A drummer sets the pull of the snare wires with two fingers, by turning a thumb nut on an upright M4 stem. The nut bears on a flat steel flange with a 4.3 mm hole, and presses on it with up to 129 N. Depending on the setting, the stem stands between 5.5 and 13.5 mm out of the flange. Its axis is 19 mm from the drum's surface, and the edge of a steel hoop passes 9.7 mm from the axis on the drum's side. The setting must hold by thread friction, and the stem's end should never stick out where fingers turn. Sweat is the only corrosion to expect. Ten thousand are made a year.

The nut must turn easily under load, so I look at torque first. With 129 N on an M4 thread it is about 0.2 x 129 x 4 = 103 N mm. A 14 mm head brings that down to 15 N at the rim, shared by finger and thumb, and a diamond knurl 0.3 mm deep gives them grip. The head also stays 2.7 mm clear of the hoop.

An 8 mm neck, 5 mm long, bears on the flange and lifts the head off it for the fingers. The head adds 8.5 mm, so at the tightest setting the stem's end lies just under the domed top. At the loosest, 5.5 mm of thread still holds.

I turn it from C360 brass bar, which cuts cleanly, and tap it right through. It is chromed against sweat, with the thread plugged in the bath so that it stays bare and to size.

CAD program (CadQuery, mm):

```python
"""Strainer knob."""

from math import atan, cos, pi, sin, sqrt
import cadquery as cq

STEM_D = 4
KNOB = dict(d=14, h=8.5, neck_d=8, neck_h=5, dome=0.4, bore=STEM_D)  # tapped through
KNOB_CHAMFER = 0.6
BORE_CHAMFER = 0.3
NECK_ROUND = 0.8
KNURL_PITCH, KNURL_DEPTH, KNURL_ANGLE = 1.6, 0.3, 30


def turned(corners):
    """A solid of revolution about z from corners (r, z)."""
    return cq.Workplane("XZ").polyline(corners).close().revolve(360, (0, 0, 0), (0, 1, 0))


def make_knob(d, h, neck_d, neck_h, dome, bore, depth=None):
    """A knurled knob, from its shoulder up; without a depth its bore goes through."""
    c, top = KNOB_CHAMFER, neck_h + h
    rim = d / 2 - c
    dome_r = (rim**2 + dome**2) / (2 * dome)
    half = atan(dome / rim)  # half the angle of the dome's arc
    k = NECK_ROUND * (1 - sqrt(0.5))
    knob = (
        cq.Workplane("XZ")
        .moveTo(0, 0)
        .lineTo(neck_d / 2, 0)
        .lineTo(neck_d / 2, neck_h - NECK_ROUND)
        .threePointArc((neck_d / 2 + k, neck_h - k), (neck_d / 2 + NECK_ROUND, neck_h))
        .lineTo(rim, neck_h)
        .lineTo(d / 2, neck_h + c)
        .lineTo(d / 2, top - c)
        .lineTo(rim, top)
        .threePointArc((dome_r * sin(half), top + dome - dome_r * (1 - cos(half))), (0, top + dome))
        .close()
        .revolve(360, (0, 0, 0), (0, 1, 0))
    )
    for hand in (1, -1):  # diamond knurl
        groove = (
            cq.Workplane("XY")
            .box(KNURL_DEPTH * sqrt(2), KNURL_DEPTH * sqrt(2), 1.2 * h)
            .rotate((0, 0, 0), (0, 0, 1), 45)
            .rotate((0, 0, 0), (1, 0, 0), hand * KNURL_ANGLE)
            .val()
        )
        grooves = (
            cq.Workplane("XY", origin=(0, 0, neck_h + h / 2))
            .polarArray(d / 2, 0, 360, round(pi * d / KNURL_PITCH))
            .eachpoint(lambda loc: groove.moved(loc), useLocalCoordinates=True)
        )
        knob = knob.cut(grooves)
    end = depth or top + dome
    return knob.cut(
        turned([(0, 0), (bore / 2 + BORE_CHAMFER, 0), (bore / 2, BORE_CHAMFER), (bore / 2, end), (0, end + 0.3 * bore)])
    )


result = make_knob(**KNOB)
```
